- Closes the joint between the left and right upper skins in the middle of a drone's wing. The joint is a 0.4 mm gap along the centre line. The skins are 0.38 mm aluminium.
- Wing section there, constant across the width: chord 234, thickness 43 in NACA four-digit form, camber 8.2.
- Datum: leading edge on the centre line.
- Ahead: the fuselage fairing ends 26 aft.
- Sideways: a band round the wing begins 56 to each side and stands 1.5 proud of the skin.
- Behind: the trailing edge, 234 aft.
- Spars carry the wing's bending. The cover sees air suction, about 10 N at 3 g.
- Outdoors, in full sun, surface up to 80 °C.
- 200 a year.

This is a shallow, open shell with hardly any load, exposed to the sun. ASA stands weather well, and vacuum forming needs only one simple tool at 200 a year.

The sheet is 1.0 mm. With a 0.1 mm bond line it stands 1.1 mm above the skins, just below the bands at 1.5, so its side edges are sheltered. The tool follows the wing's outside plus the bond line, and the cover beds on the skins.

It is 111.4 mm wide, which leaves 0.3 mm to each band, and starts 0.3 mm behind the fairing. It runs back to 233 mm, almost to the trailing edge. Ahead of the raised panel and behind it, each skin gets a lap of over 55 mm, so the 10 N of suction is nothing to the glue. Heat asks more of it: from 20 to 80 °C the ASA grows more than the aluminium by (95 - 24) x 10^-6 x 60 K x 207 mm = 0.9 mm over the cover's length, and a stiff epoxy can crack loose at the edges. The glue must therefore be an elastic one, such as a polyurethane, rated for 80 °C.

A panel in the middle is raised by 1.6 mm, with ramps on all four sides that release from the tool.

The part in FreeCAD (millimetres):

```python
"""Centre cover. Bonded over the joint of the upper skins, between the root bands."""

import math
import FreeCAD as App
import Part
from FreeCAD import Vector

GLUE = 0.1  # bond line
ROOT_X = 56
INNER = (ROOT_X, 0, 234, 43, 8.2, 0)
CENTRE_PANEL_X, CENTRE_PANEL_Y, CENTRE_PANEL_H = (46, 50), (76, 90, 154, 168), 1.6  # raised in the centre cover: its top and foot, its two ramps, its height
CENTRE = [(s * x, *INNER[1:], h) for s in (-1, 1) for x, h in ((CENTRE_PANEL_X[0], CENTRE_PANEL_H), (CENTRE_PANEL_X[1], 0), (ROOT_X - 0.3, 0))[::s]]
SKIN = 1.0
EDGE = 1.5  # half the trailing edge's thickness
SEAM = 0.3
BROW_Y = 26
SIDES = (1, -1)  # above, below


def block(x, y, z):
    """A box between pairs of limits."""
    return Part.makeBox(x[1] - x[0], y[1] - y[0], z[1] - z[0], Vector(x[0], y[0], z[0]))


def wide(w):
    return -w / 2, w / 2


ALL = wide(3000)


def moved_to(section, x):
    return (x, *section[1:])


def on_foil(section, share, side):
    """The point at that share of the chord: side 1 above, -1 below. NACA four-digit thickness."""
    x, nose, tail, thick, camber, lift, raised = section
    half = 5 * thick * (0.2969 * share**0.5 - 0.126 * share - 0.3516 * share**2 + 0.2843 * share**3 - 0.1036 * share**4) + EDGE * share**2
    y = nose + (tail - nose) * share
    a, b, c, d = CENTRE_PANEL_Y
    panel = raised * max(min((y - a) / (b - a), (d - y) / (d - c), 1), 0) * (side > 0)
    return Vector(x, y, lift + camber * share * (1 - share) * (5.2 - 2.6 * share) + side * half + panel)


def flank(section, side, inset, count=28):
    """Points from the nose aft along one side, inset from the skin (negative: outside it)."""
    x, nose, lift = section[0], section[1], section[5]
    spot = lambda u: on_foil(section, 1 - math.cos(u * math.pi / 2), side)
    points = [Vector(x, nose + inset, lift)]
    for k in range(1, count + 1):
        way = spot(k / count) - spot(k / count - 1e-4)
        way.normalize()
        points.append(spot(k / count) + Vector(0, way.z, -way.y) * (side * inset))
    points[-1] = Vector(x, spot(1).y - inset, points[-1].z)
    return points


def curve(points):
    spline = Part.BSplineCurve()
    spline.interpolate(Points=points, Parameters=[float(k) for k in range(len(points))])
    return spline.toShape()


def foil(section, inset):
    """The whole section as a closed wire."""
    upper, lower = (flank(section, side, inset) for side in SIDES)
    return Part.Wire([curve(upper[::-1] + lower[1:]), Part.LineSegment(lower[-1], upper[-1]).toShape()])


outside = Part.makeLoft([foil(section, -GLUE - SKIN) for section in CENTRE], True, True)
inside = Part.makeLoft([foil(section, -GLUE) for section in (moved_to(CENTRE[0], -ROOT_X), *CENTRE[1:-1], moved_to(CENTRE[-1], ROOT_X))], True, True)
cover = outside.cut(inside).common(block(ALL, (BROW_Y + SEAM, INNER[2] - 1), (0, 50)))

result = cover
Part.show(result)
```
